At each end of a spraying drone, three arm roots and two beams lie on a moulded floor with their tops level, 50 mm above it. This part ties those tops together. Measured from the aircraft's centre, with y toward that end, dowels with 9.96 mm spigots stand at (±158, 232), (±158, 275), (±140, 365), (±204, 376), (-12, 432) and (-12, 475). M4 posts from the floor meet it at (±66, 421), and canopy posts, 15 mm thick there, pass through at (±72, 446). Two more, 14 mm thick there, rise past its edge at (±192, 334). Each side arm brings up to 155 N m, which floor and part share as a couple. A canopy covers it, and 6,000 a year are wanted.

The couple is 155 N m over 50 mm, or 3.1 kN in the plane of the part. A flat plate takes this well, and it needs no bends because all the tops are level.

It is laser-cut from 3 mm 6061-T6. The outline is an arch that follows the dowels from one beam, over both side roots and the end root, to the other beam, and leaves out the middle, where nothing is joined. At the canopy post's hole about 40 mm of width remains, so the direct stress is 3,100 / 120 = 26 MPa.

The open middle adds bending in the plate's plane, which is worst with the end arm idle. The side arms lean 10°, and their forces would meet at y = 340, which is 112.5 mm from the middle of the 71 mm wide crown. Their 3.05 kN across the aircraft gives 343 N m there, and the beams, which hold the other 0.54 kN at x = 158, take back 85. The remaining 258 N m, on the 1,720 mm³ left beside the end root's two dowel holes, makes 150 MPa. With 3,050 / 153 = 20 MPa of direct stress this comes to 170 MPa, against a yield point of 240 MPa, so the plate holds with a factor of 1.4.

The ten dowel holes are opened to 10 mm in a jig, which gives 0.04 mm of play on the spigots; a laser edge alone would be less exact. The canopy posts at (±72, 446) have 17 mm holes, clear all round, and the M4 posts 4.5 mm holes. The outline passes the canopy posts at (±192, 334) with about 5 mm to spare.

The part in CadQuery (millimetres):

```python
"""Arch plate."""

import math
import cadquery as cq

ROTOR_CIRCLE, ARM_Z, ARM_SWEEP = 1014, 590, 10
ROOT_BOLTS = {"front": (752, 687), "rear": (752, 687), "end": (582, 539)}
ROOT_BOLT_Y = 12
BEAM_BOLT_X = 158
BEAM_BOLTS = (232, 275)
ARCH_T = 3
DOWEL_HOLE = 10
ARCH_POST = (66, 421)
ARCH_PLAN = [(38, 417, 30), (117, 384, 14), (121, 348, 10), (143, 300, 30), (143, 218, 8), (172, 218, 8), (172, 300, 30), (183, 350, 12), (217, 362, 8), (213, 393, 8), (140, 426, 30), (52, 488, 20)]
TOWERS = [(72, 446, 632), (192, 334, 620)]  # x, y, top
SIDES = (1, -1)


def sin(a):
    return math.sin(math.radians(a))


def cos(a):
    return math.cos(math.radians(a))


def outlined_plate(points, thickness):
    """A polygonal plate; the third number on a point is that corner's radius."""
    body = cq.Workplane("XY").polyline([p[:2] for p in points]).close().extrude(thickness)
    for x, y, radius in points:
        body = body.edges(cq.selectors.NearestToPointSelector((x, y, thickness / 2))).fillet(radius)
    return body


def both_sides(half):
    return [*half, *[(-p[0], *p[1:]) for p in half[::-1]]]


def mirrored(points):
    return [(s * x, y) for s in SIDES for x, y in points]


def point(frame, *p):
    return tuple(round(v, 3) for v in (frame * cq.Location(p)).toTuple()[0])


def drive_frame(bearing, heading):
    return cq.Location((ROTOR_CIRCLE * cos(bearing), ROTOR_CIRCLE * sin(bearing), ARM_Z), (0, 0, 1), heading)


DOWELS = [*mirrored([*[point(drive_frame(30, ARM_SWEEP), -x, -ROOT_BOLT_Y, 0)[:2] for x in ROOT_BOLTS["rear"]], *[(BEAM_BOLT_X, y) for y in BEAM_BOLTS]]),
          *[(-ROOT_BOLT_Y, ROTOR_CIRCLE - x) for x in ROOT_BOLTS["end"]]]

plate = (
    outlined_plate(both_sides(ARCH_PLAN), ARCH_T)
    .faces(">Z").workplane(origin=(0, 0, ARCH_T))
    .pushPoints(DOWELS).hole(DOWEL_HOLE)
    .pushPoints(mirrored([ARCH_POST])).hole(4.5)
    .pushPoints(mirrored([TOWERS[0][:2]])).hole(17)
)

result = plate
```
